Twenty-five of these a year wind the cords that close the digits of an artificial hand. Each sits on a servo's 17 mm aluminium disc horn, whose top face is at z = 16.6 mm. The horn has four M2 threads, 3 mm deep, on a radius of 6.25 mm at 90° steps, and its centre screw's head stands on it, 5.6 mm across and 2.4 high. The cord is a 0.8 mm braid with a spliced eye; its middle must run at 5.5 mm radius through 123° of turn. It pulls 106 N in a grip and 318 N when the servo stalls. Other cords cross about 5 mm above the horn's face, and a like shaft stands 24 mm away at the same height.

At stall the cord's eye bears on its post with 318 N / (0.8 × 4 mm²) = 99 MPa. That rules out printed plastic, so the piece is milled from aluminium 6061-T6.

The horn itself serves as the lower flange. Above it I need only a 20 mm plate, 1.5 mm thick, on a core 1.4 mm high, which leaves the braid 0.6 mm of play. The total of 2.9 mm stays under the crossing cords, and countersunk M2 screws keep the top flush.

Two 4 mm posts take the screws. One stands free, and the eye is captive round it, so no knot or clamp can slip. The other runs into the C-shaped core, with a 1.2 mm radius in the corner for the cutter. The core's outside is at 5.1 mm, which puts the cord's middle at 5.5.

A 6 mm bore clears the horn screw's head by 0.2 mm all round. The two countersunk screws centre the pulley, as their 2.2 mm holes leave them only 0.1 mm. Core, posts and holes are cut from the horn's side; turned over, the plate is faced and countersunk.

The model, in FreeCAD:

```python
"""Pulley. A plate on a C-shaped core and two posts, screwed down on the disc horn; the cord's spliced eye is captive round the free post."""

import math

import FreeCAD as App
import Part
from FreeCAD import Vector

FAR = 120  # reach of a cutter that goes through everything
LEAD_IN = 0.4  # chamfer round the rim of the plate's underside
HORN_TOP = 16.6
CORD_D = 0.8
CORD_RADIUS = 5.5
PULLEY_D, PULLEY_PLATE, PULLEY_GAP, PULLEY_EYE, PULLEY_POST = 20, 1.5, 1.4, 6, 4  # the cord runs in the gap between plate and horn
PULLEY_TOP = HORN_TOP + PULLEY_GAP + PULLEY_PLATE
CORE_ARC = (90, 215)
CORE_CORNER = 1.2  # inside radius where the core runs into the second post
CLAMP_RADIUS = 6.25
CLAMP_CLEAR = 2.2
M2_HEAD = 4.48
CLAMPS = [(CLAMP_RADIUS, 0), (0, CLAMP_RADIUS)]  # the first holds the cord


def polar(radius, angle):
    a = math.radians(angle)
    return Vector(radius * math.cos(a), radius * math.sin(a), 0)


def arc(a, b, c):
    return Part.Arc(a, b, c).toShape()


def corner(y, radius, side):
    """Fillet between the second post and a circle round (0, y): its ends on the circle and on the post, and its middle."""
    base, post = Vector(0, y, 0), Vector(0, CLAMP_RADIUS, 0)
    a, b, d = radius + CORE_CORNER, PULLEY_POST / 2 + CORE_CORNER, CLAMP_RADIUS - y
    h = (a**2 - b**2 + d**2) / (2 * d)
    centre = Vector(side * math.sqrt(a**2 - h**2), y + h, 0)
    on_base = base + (centre - base) * (radius / a)
    on_post = post + (centre - post) * (PULLEY_POST / 2 / b)
    middle = centre + ((on_base + on_post) * 0.5 - centre).normalize() * CORE_CORNER
    return on_base, on_post, middle


root, eye = CORD_RADIUS - CORD_D / 2, PULLEY_EYE / 2
mid, half = (root + eye) / 2, (root - eye) / 2
start, end = CORE_ARC[0], sum(CORE_ARC)

plate = Part.makeCylinder(PULLEY_D / 2, PULLEY_PLATE, Vector(0, 0, PULLEY_TOP - PULLEY_PLATE))
rim = [e for e in plate.Edges if e.BoundBox.ZMax < PULLEY_TOP - PULLEY_PLATE / 2]
plate = plate.makeChamfer(LEAD_IN, rim)

# the core and the second post in one outline
root_end, post_left, left_middle = corner(0, root, -1)
tip_end, post_right, right_middle = corner(mid, half, 1)
core = Part.Wire([
    arc(polar(eye, start), polar(eye, (start + end) / 2), polar(eye, end)),
    arc(polar(eye, end), polar(mid, end) + polar(half, end + 90), polar(root, end)),
    arc(polar(root, end), polar(root, (start + end) / 2), root_end),
    arc(root_end, left_middle, post_left),
    arc(post_left, Vector(0, CLAMP_RADIUS + PULLEY_POST / 2, 0), post_right),
    arc(post_right, right_middle, tip_end),
    arc(tip_end, polar(mid, start) + polar(half, start - 135), polar(eye, start)),
])
core = Part.Face(core).extrude(Vector(0, 0, PULLEY_GAP)).translated(Vector(0, 0, HORN_TOP))
free_post = Part.makeCylinder(PULLEY_POST / 2, PULLEY_GAP, Vector(*CLAMPS[0], HORN_TOP))

pulley = plate.multiFuse([core, free_post]).removeSplitter()
pulley = pulley.cut(Part.makeCylinder(eye, FAR, Vector(0, 0, -FAR / 2)))  # room for the horn screw's head

sink = (M2_HEAD - CLAMP_CLEAR) / 2
for x, y in CLAMPS:
    pulley = pulley.cut(Part.makeCylinder(CLAMP_CLEAR / 2, FAR, Vector(x, y, PULLEY_TOP - FAR)))
    pulley = pulley.cut(Part.makeCone(CLAMP_CLEAR / 2, M2_HEAD / 2, sink, Vector(x, y, PULLEY_TOP - sink)))

result = pulley.removeSplitter()
Part.show(result)
```
